- Keys a notched adjusting ring inside a steam valve so that it cannot turn. A fitter removes it to adjust the ring through the open hole.
- Measured inward from the flat pad on the body: M8×1 female thread through the wall, 9.5 mm long; ring's rim at 16 mm; notch floor at 19 mm.
- Notches are 4 mm wide. The pin must enter one without clamping the ring.
- A second pin sits 16 mm away on the same pad.
- A 0.7 mm seal wire has to pass through each pin outside the body.
- Steam at low pressure inside, about 180 °C.
- Two per valve: 16,000 a year.

The length decides whether this pin keys or clamps. At 18 mm under the head, the tip stands 2 mm in the notch and stops 1 mm short of its floor. The head seats on the pad first and takes the tightening.

The tip is 3 mm in diameter, with 0.5 mm a side in the notch, so it finds its place without exact alignment. A cone leads from it to the M8×1 thread, and a 1.5 mm relief under the head lets it seat flat.

The head is an 11 mm hexagon, 5 mm high. Its corners span 12.7 mm, which leaves 3.3 mm or more between neighbouring heads. A 1.5 mm cross hole takes the seal wire.

C360 brass hexagon bar gives the flats free. The pin is turned from it, and the hole is drilled in a jig.

CAD program (FreeCAD, mm):

```python
"""Ring pin."""

from math import cos, pi, radians, sin

import FreeCAD as App
import Part
from FreeCAD import Vector

PIN_THREAD = (8, 1)
PIN_AF, PIN_HEAD, PIN_SHANK, PIN_TIP_D, PIN_L, WIRE_HOLE = 11, 5, 10.5, 3, 18, 1.5

PIN = [(PIN_TIP_D / 2 - 0.3, -PIN_L), (PIN_TIP_D / 2, 0.3 - PIN_L), (PIN_TIP_D / 2, 3 - PIN_L), (PIN_THREAD[0] / 2 - 0.7, -PIN_SHANK),
       (PIN_THREAD[0] / 2, 0.7 - PIN_SHANK), (PIN_THREAD[0] / 2, 0)]
PIN_CROWN = [(PIN_AF / 2 - 0.3, PIN_HEAD), (PIN_AF / 2 + 1, PIN_HEAD - 0.8)]
PIN_RELIEF = (PIN_THREAD[0] - 1.4, -1.5, 0)


def turned(contour, to=0):
    """The ring or shaft between a turned contour and the radius to."""
    points = [(to, contour[0][1]), *contour, (to, contour[-1][1])]
    wire = Part.makePolygon([Vector(r, 0, z) for r, z in points + points[:1]])
    return Part.Face(wire).revolve(Vector(0, 0, 0), Vector(0, 0, 1), 360)


def groove(d, z0, z1, depth):
    outer = Part.makeCylinder(d / 2 + depth, z1 - z0, Vector(0, 0, z0))
    return outer.cut(Part.makeCylinder(d / 2, z1 - z0, Vector(0, 0, z0)))


wire_hole = Part.makeCylinder(WIRE_HOLE / 2, 2 * PIN_AF, Vector(0, -PIN_AF, PIN_HEAD / 2), Vector(0, 1, 0))

corner_r = PIN_AF / cos(radians(30)) / 2
corners = [Vector(corner_r * cos(i * pi / 3), corner_r * sin(i * pi / 3), 0) for i in range(6)]
hexagon = Part.Face(Part.makePolygon(corners + corners[:1]))

pin = (
    hexagon.extrude(Vector(0, 0, PIN_HEAD))
    .cut(turned(PIN_CROWN, to=PIN_AF))
    .fuse(turned(PIN))
    .cut(groove(*PIN_RELIEF, 1))
    .cut(wire_hole)
    .removeSplitter()
)

result = pin
Part.show(result)
```
